Staff remove a drinks machine's mixing chamber every day by turning one ring. It goes on over the chamber from the front. Datum: the chamber's axis at the wall, z forward. Angles count anticlockwise from the right, seen from the front.

- Chamber flange: 58 mm across, front face at z 10. Ahead of it the body is 45 mm across.
- Fixed plate of acetal at z 3, with four hooks at 90° spacing, the first at 45°. Each is 10° wide, with its underside at z 5.7, open inward from 35.4 to 32 mm radius.
- Clockwise to lock, within 25°. Stops on the plate, from 32 to 35 mm radius, stand 7° clockwise and 32° anticlockwise of the middles of the hooks at 135° and 315°. The ring must push the chamber the last millimetre onto its O-ring.
- Two sprung pins on the plate, 1.8 mm across, stand opposite each other, at 3° and 183°, at 34.25 mm radius up to z 5.5. They should click as the ring comes home, whichever way round it was put on.
- Holds about 0.2 kg, 52 mm ahead of the wall.
- After the ring, a round mixing bowl is pushed down onto the chamber. Its upright axis is 52 mm ahead of the wall, and from 30 mm above the datum it is 59 mm across.
- Wet, greasy fingers; hot water. Yearly number: 4,000.

The lugs rub on the hooks every day, so I mould the ring in acetal. The hooks are acetal too, and on itself it wears faster than on other materials and may squeak. But off and on again rubs each lug over only 14 mm, some 5 m a year, under a light load, and that it stands.

A flat ring, 52 mm inside and 70 mm outside, bears on the chamber's flange. Behind it a skirt surrounds the flange and carries four lugs that turn in under the hooks. The leading end of each lug is a ramp, rising 1.2 mm over 5 mm, which pushes the chamber onto its O-ring with little effort. The lug tops are at z 5.4, so 0.3 mm of play remains under the hooks. The O-ring seals radially and doesn't mind.

Four ribs stand at 90° at the skirt. Their outer sides overlap the sprung pins by 0.5 mm, so two of them always click past, whichever way round the ring is fitted.

For wet fingers a T-shaped lever stands 10 mm forward near the rim. A longer one would give a finger more to push on, but in one of the four ways the ring can go on, the lever points up, toward the mixing bowl. There a lever of 17 mm, with its tip at z 29.5, would stand 5 mm into the bowl's place, and the bowl couldn't be fitted. The tip at z 22.5 stays behind the bowl, with over 1.5 mm to spare. Four notches above the lugs let the mould's steel form their faces without slides.

The model, in build123d:

```python
"""Locking ring."""

import math
from build123d import *

PLATE_T = 3
LOCK_R = 35
LOCK_BORE = 26
LOCK_SKIRT = 31.5
LOCK_FACE = 10
LOCK_LUG = 5.4
LEVER_ANGLE = -68
HOOKS = (45, 135, 225, 315)
LUG_RAMP = 1.3
DETENT_R = 34.3
ADD, CUT, KEEP = Mode.ADD, Mode.SUBTRACT, Mode.INTERSECT
Z = Vector(0, 0, 1)


def tan(angle):
    return math.tan(math.radians(angle))


def polar(r, angle):
    return r * math.cos(math.radians(angle)), r * math.sin(math.radians(angle))


def anticlockwise(points):
    area = sum(a[0] * b[1] - b[0] * a[1] for a, b in zip(points, [*points[1:], points[0]]))
    return points if area > 0 else points[::-1]


def prism(points, plane, length, mode=ADD, both=False, draft=0):
    """A polygon, extruded."""
    with BuildSketch(plane) as outline:
        Polygon(*anticlockwise(points), align=None)
    extrude(outline.sketch, length, both=both, taper=draft, mode=mode)


def turned(profile, plane=Plane.XY, mode=ADD, start=0, arc=360):
    """A profile of (radius, height), revolved about the plane's normal."""
    spoke = plane.x_dir * polar(1, start)[0] + plane.y_dir * polar(1, start)[1]
    with BuildSketch(Plane(plane.origin, spoke, spoke.cross(plane.z_dir))) as section:
        Polygon(*anticlockwise(profile), align=None)
    revolve(section.sketch, Axis(plane.origin, plane.z_dir), arc, mode=mode)


def peg(at, way, d, length, draft=0, mode=ADD):
    """A pin, boss or hole that is d across where it starts."""
    turned([(0, 0), (d / 2, 0), (d / 2 - length * tan(draft), length), (0, length)], Plane(at, z_dir=way), mode)


def sector(r0, r1, z0, z1, start, end, plane=Plane.XY, mode=ADD):
    turned([(r0, z0), (r1, z0), (r1, z1), (r0, z1)], plane, mode, start, end - start)


def lug_notch(angle, mode=ADD):
    """Its floor is the lug's top, whose leading end is a ramp that draws the chamber home."""
    top, low = LOCK_FACE + 2.2, LOCK_LUG - LUG_RAMP
    with BuildPart() as notch:
        turned([(LOCK_SKIRT - 0.12, low), (LOCK_R + 1, low), (LOCK_R + 1.4, top), (LOCK_SKIRT - 0.3, top)])
        prism([(-4.4, low), (1, LOCK_LUG), (4.5, LOCK_LUG), (4.9, top), (-4.9, top)], Plane.YZ, LOCK_R + 2, KEEP)
    add(notch.part, rotation=(0, 0, angle), mode=mode)


top, low = LOCK_FACE + 2.2, PLATE_T + 0.2
with BuildPart() as ring:
    turned([(LOCK_BORE, LOCK_FACE), (LOCK_SKIRT - 2, LOCK_FACE), (LOCK_SKIRT - 1.9, low), (LOCK_SKIRT - 0.1, low), (LOCK_SKIRT, LOCK_FACE), (LOCK_R, LOCK_FACE), (LOCK_R, top - 0.6), (LOCK_R - 0.6, top),
            (LOCK_BORE + 0.5, top), (LOCK_BORE, top - 0.5)])
    for a in HOOKS:
        sector(LOCK_SKIRT - 1, LOCK_R - 0.2, low, LOCK_LUG, a - 7, a + 7)
        lug_notch(a, CUT)
    for a in HOOKS:  # ribs that pass the plate's pins, whichever way round the ring goes on
        peg((*polar(DETENT_R - 1.9, a - HOOKS[0]), LOCK_FACE), -Z, 3.1, LOCK_FACE - PLATE_T - 0.7, 0.6)
    with BuildSketch(Plane.XY.offset(top - 0.7)):
        with Locations(Rot(0, 0, LEVER_ANGLE) * Pos((LOCK_BORE + LOCK_R) / 2, 0)):
            SlotOverall(8.6, 3)
            with Locations((4.6, 0)):
                SlotOverall(7, 2.4, rotation=90)
    extrude(amount=11, taper=1)  # ends behind the mixing bowl, even with the lever up

result = ring.part
```
